The base of a robot arm stands on four M16 anchors on a 250 mm square and carries the turning axis, its datum: 234 mm above the floor sits a reducer with a 144 mm pilot, six M12 screws on a 112 mm circle and a grease port 39 mm ahead of the axis, over a cable tube's 64 by 4 mm flange. A connector plate, 192 by 162 mm, stands 140 mm behind the axis with M5 screws at ±89 mm across and 82, 152 and 223 mm up; a stop post with a 58 by 28 mm foot and two M8 screws, 42 mm apart, stands 124 mm behind at 234 mm up; and well walls lie 144.5 mm ahead and 155 mm to each side. Inside, 214 mm up, a cable clamp hangs from two M4 screws, 52 mm apart across the base, centred 20 mm ahead of the axis and 75 mm to the left as one looks ahead; an M10x1 grease nipple sits at the front, 224 mm up. It bears 1.2 kN of weight, 1.2 kN m of tipping and 2.2 kN m of turning, indoors, with a slack cable loop inside, and 1,500 are needed a year.

The base must be stiff and hollow, and its weight loads no joint, so it is cast iron, sand cast over a single core and then milled from above, below and behind. A drum of 141 mm radius merges into a box at the back, with walls about 11 mm thick and 1.2° of draft. The foot is 22 mm thick; chills under it help this thick part to freeze soundly beside the thinner walls. Its front edge stays as cast, and a sand-cast edge can stray by nearly 2 mm. At 143.5 mm ahead of the axis it would clear the well wall by only 144.5 − 143.5 = 1 mm, so it stands at 141.5 mm, which leaves 3 mm.

Tipping loads the worst M12 screw with 4 × 1200 / (6 × 0.112) = 7.1 kN, and the deck gives each a 20 mm thread. Each anchor on the pulled side sees 1200 / (2 × 0.25) = 2.4 kN, or one alone 3.4 kN with the arm over a corner.

A 162 by 134 mm window behind the connector plate gives access to the cable loop. The stop post stands in a milled slot, so the slot's sides take the push of a blow and the screws only its tilt. Grease enters at the front through a cross-drilled 9 mm way that meets the port under the reducer.

The part in FreeCAD (millimetres):

```python
"""Base."""

import math
import FreeCAD as App
import Part
from FreeCAD import Vector

PX = Vector(1, 0, 0)
PZ = Vector(0, 0, 1)
NX = Vector(-1, 0, 0)
NZ = Vector(0, 0, -1)

PITCH = {3: 0.5, 4: 0.7, 5: 0.8, 6: 1, 8: 1.25, 10: 1.5, 12: 1.75, 16: 2}
CLEAR = {3: 3.4, 4: 4.5, 5: 5.5, 6: 6.6, 8: 9, 10: 11, 12: 13.5, 16: 18}
LEAD_IN = 0.5
MOUNT_Z = -60  # heights count from the stage floor; the foot is bolted down in a well under it
CARRIER_D = 144
OUTPUT_PCD = 112
STOCK = 3
FOOT = (-141.5, 151, -146, 146, 20)  # the foot's front edge stays as cast, 3 clear of the well wall
FOOT_T, DRUM_R, BOX_X, BOX_Y, BASE_WALL = 22, 141, 148, 104, 11
DECK_Z = 178
DRUM_TOP = 176.5
DECK_UNDER = 154
CARRIER_Z = 174
PANEL_X = 140
PANEL = (-96, 96, 10, 172, 5)
BASE_WINDOW = (-81, 81, 18, 152, 6)
GUARD_FLANGE = 64
GUARD_FLANGE_T = 4
BASE_BORE = [(CARRIER_D, 4, True), (GUARD_FLANGE, 4 + GUARD_FLANGE_T, True), (50, DECK_Z - DECK_UNDER, False)]  # diameter, depth from the mouth, is it a fit with a lead-in
POST_X = 124
POST_PITCH = 42
POST_FOOT = 58
POST_Z = DECK_Z - 4
POST_SLOT = (104, 156, -POST_FOOT / 2 - 0.05, POST_FOOT / 2 + 0.05, 5.5)
GREASE_R, GREASE_Z = 39, 164
NIPPLE_AT = Vector(-136.5, 0, GREASE_Z)
SADDLE_SCREW = 7.5
TURRET_SADDLE = (37, 57)
BASE_SADDLE_AT = (-20, -75, DECK_UNDER)


def arc(centre, start, end):
    """The start, middle and end of an arc of less than half a turn."""
    way = (start - centre) + (end - centre)
    way.normalize()
    return start, centre + way * (start - centre).Length, end


def closed(arcs):
    """A wire through the arcs, with straight lines between them."""
    edges = []
    for (start, middle, end), following in zip(arcs, arcs[1:] + arcs[:1]):
        edges.append(Part.Arc(start, middle, end).toShape())
        if (following[0] - end).Length > 1e-6:
            edges.append(Part.LineSegment(end, following[0]).toShape())
    return Part.Wire(edges)


def oblong(u0, u1, v0, v1, r, z=0, inset=0):
    """A rectangle with round corners, drawn in by inset."""
    u0, u1, v0, v1, r = u0 + inset, u1 - inset, v0 + inset, v1 - inset, r - inset
    return closed([
        arc(Vector(u1 - r, v0 + r, z), Vector(u1 - r, v0, z), Vector(u1, v0 + r, z)),
        arc(Vector(u1 - r, v1 - r, z), Vector(u1, v1 - r, z), Vector(u1 - r, v1, z)),
        arc(Vector(u0 + r, v1 - r, z), Vector(u0 + r, v1, z), Vector(u0, v1 - r, z)),
        arc(Vector(u0 + r, v0 + r, z), Vector(u0, v0 + r, z), Vector(u0 + r, v0, z)),
    ])


def prism(size, z, height, draft=0):
    """Extrudes an oblong upwards; with draft it narrows as it goes."""
    if not draft:
        return Part.Face(oblong(*size, z)).extrude(Vector(0, 0, height))
    inset = height * math.tan(math.radians(draft))
    return Part.makeLoft([oblong(*size, z), oblong(*size, z + height, inset)], True, True)


def block(x, y, z):
    return Part.makeBox(x[1] - x[0], y[1] - y[0], z[1] - z[0], Vector(x[0], y[0], z[0]))


def base_plan(inset, z, draw_in=0):
    """The drum with its connector box; draw_in is what the draft takes off all round."""
    drum = DRUM_R - inset - draw_in
    x = BOX_X - inset * 1.7 - draw_in
    y = BOX_Y - inset - draw_in
    corner = 11 - draw_in
    blend = 8 + draw_in
    reach = drum + blend

    half = []
    front = []
    if x < drum:
        # the drum stands out through the front of the box
        cy = math.sqrt(reach ** 2 - (x + blend) ** 2)
        touch = Vector((x + blend) * drum / reach, cy * drum / reach, z)
        front = [(Vector(touch.x, -touch.y, z), Vector(drum, 0, z), touch)]
        half.append(arc(Vector(x + blend, cy, z), touch, Vector(x, cy, z)))
    half.append(arc(Vector(x - corner, y - corner, z), Vector(x, y - corner, z), Vector(x - corner, y, z)))
    cx = math.sqrt(reach ** 2 - (y + blend) ** 2)
    touch = Vector(cx * drum / reach, (y + blend) * drum / reach, z)
    half.append(arc(Vector(cx, y + blend, z), Vector(cx, y, z), touch))

    back = [(touch, Vector(-drum, 0, z), Vector(touch.x, -touch.y, z))]
    other = [tuple(Vector(p.x, -p.y, p.z) for p in reversed(a)) for a in reversed(half)]
    return closed(front + half + back + other)


def drum_block(inset, top):
    """The drafted plan from the bottom up, with its top edge rounded."""
    bottom = MOUNT_Z - STOCK
    draw_in = (top - bottom) * math.tan(math.radians(1.2))
    solid = Part.makeLoft([base_plan(inset, bottom), base_plan(inset, top, draw_in)], True, True)
    return solid.makeFillet(5, [e for e in solid.Edges if abs(e.CenterOfMass.z - top) < 1e-3])


def base_body():
    """As cast: foot, drum with its connector box, and pads for the reducer and the stop."""
    pad = DECK_Z - DRUM_TOP + STOCK
    body = drum_block(0, DRUM_TOP)
    body = body.fuse(prism(FOOT, MOUNT_Z - STOCK, FOOT_T + STOCK, 2))
    body = body.fuse(Part.makeCone(100, 100 - pad * math.tan(math.radians(5)), pad, Vector(0, 0, DRUM_TOP)))
    body = body.fuse(prism((80, 137, -38, 38, 5), DRUM_TOP, pad, 5))
    return body.removeSplitter()


def base_room():
    room = drum_block(BASE_WALL, DECK_UNDER)
    window = prism(BASE_WINDOW, 0, 52)
    window.Placement = App.Placement(Vector(100, 0, 0), App.Rotation(Vector(1, 1, 1), 120))
    room = room.fuse(window)
    room = room.fuse(Part.makeCylinder(21, DECK_Z + STOCK - DECK_UNDER, Vector(0, 0, DECK_UNDER)))
    return room.removeSplitter()


def bore(z, steps):
    """A stepped bore down from z."""
    profile, top = [(0, 0)], 0
    for d, depth, fit in steps:
        profile += [(d / 2 + LEAD_IN, -top), (d / 2, -top - LEAD_IN)] if fit else [(d / 2, -top)]
        profile.append((d / 2, -depth))
        top = depth
    profile += [(0, -top), (0, 0)]
    face = Part.Face(Part.makePolygon([Vector(r, 0, z + h) for r, h in profile]))
    return face.revolve(Vector(0, 0, 0), PZ, 360)


def drill(at, out, d, depth, pitch=0):
    """Equal holes from their mouths; out is the way out of the metal. A blind tap's first drill goes two pitches deeper."""
    tools = []
    for p in at:
        tools.append(Part.makeCylinder(d / 2, depth, p, out * -1))
        if pitch:
            first_drill = round(d - pitch + 0.001, 1)
            tools.append(Part.makeCylinder(first_drill / 2, depth + 2 * pitch, p, out * -1))
    return tools


base = base_body().cut(base_room())
base = base.common(block((-200, 200), (-200, 200), (MOUNT_Z, DECK_Z)))
base = base.cut(block((PANEL_X, 200), (-200, 200), (PANEL[2] - 2, 200)))
base = base.cut(prism(POST_SLOT, POST_Z, 10))
base = base.cut(bore(DECK_Z, BASE_BORE))

anchor_holes = [Vector(x, y, MOUNT_Z + FOOT_T) for x in (-125, 125) for y in (-125, 125)]
carrier_taps = [Vector(OUTPUT_PCD / 2 * math.cos(math.radians(a)), OUTPUT_PCD / 2 * math.sin(math.radians(a)), CARRIER_Z) for a in range(30, 390, 60)]
post_taps = [Vector(POST_X, s * POST_PITCH / 2, POST_Z) for s in (1, -1)]
panel_taps = [Vector(PANEL_X, y, z) for y in (-89, 89) for z in (22, 92, 163)]
saddle_taps = [Vector(BASE_SADDLE_AT[0], BASE_SADDLE_AT[1] + s * (TURRET_SADDLE[0] / 2 + SADDLE_SCREW), DECK_UNDER) for s in (1, -1)]

holes = drill(anchor_holes, PZ, CLEAR[16], FOOT_T)
holes += drill(carrier_taps, PZ, 12, CARRIER_Z - DECK_UNDER)
holes += drill(post_taps, PZ, 8, 15, PITCH[8])
holes += drill(panel_taps, PX, 5, 10, PITCH[5])
holes += drill([NIPPLE_AT], NX, 9, 103)  # grease way
holes += drill([NIPPLE_AT], NX, 10, 9)  # nipple tap
holes += drill([Vector(-GREASE_R, 0, CARRIER_Z)], PZ, 6, CARRIER_Z - GREASE_Z)  # grease port
holes += drill(saddle_taps, NZ, 4, 8, PITCH[4])
for hole in holes:
    base = base.cut(hole)

result = base.removeSplitter()
Part.show(result)
```
